A ring of 60 LEDs in a lamp's head needs something behind it to carry off its heat. The circuit board is 1 mm glass-epoxy, between 95.5 and 111 mm radius, and is glued flat to your part. Six 2.2 mm screws hold both to the housing, on 103 mm radius, every 60° starting at 30° from the front.

The housing leaves room between 94 and 113 mm radius, and up to 3 mm of depth behind the board away from the screw bosses, but only 2 mm where three ribs cross it at the rear. The LEDs take 9.1 W together, and most of it becomes heat. Air drifts slowly past the back; there is no fan, and the room may reach 40 °C.

The head hangs at the end of a balanced arm, so every gram counts. One per lamp, 20,000 a year.

The heat is already spread over sixty points about 11 mm apart, so I don't need fins or thick metal, only a sheet that evens out the temperature and offers its back to the air. Half-hard aluminium 1050 conducts well, and the ring weighs 36 g; steel of the same size would weigh about 105 g.

At 1.21 mm it is stiff enough to keep the glued board flat between six screws. It runs from 94.7 to 111.8 mm radius, 0.8 mm past the board on both edges. So a board glued slightly off centre still has metal behind it, and the ring stays clear of the housing.

Black paint, 20 µm thick, lets the back radiate much better than bare metal. The six holes are 2.5 mm, to match the screws with some play. A flat ring with round holes is a plain stamping. The LEDs' temperature in a 40 °C room remains to be tested.

The part in OpenSCAD (millimetres):

```openscad
// Heat sink.

$fn = 360;

BOARD_IN = 95.5;
BOARD_OUT = 111;
LED_R = 103;
SINK_T = 1.21;
SINK_OVER = 0.8;
SMALL_HOLE = 2.5;

module plate() {
    linear_extrude(SINK_T)
        difference() {
            circle(r = BOARD_OUT + SINK_OVER);
            circle(r = BOARD_IN - SINK_OVER);
            for (i = [0:5])
                rotate(30 + i * 60)
                    translate([LED_R, 0])
                        circle(d = SMALL_HOLE);
        }
}

plate();
```
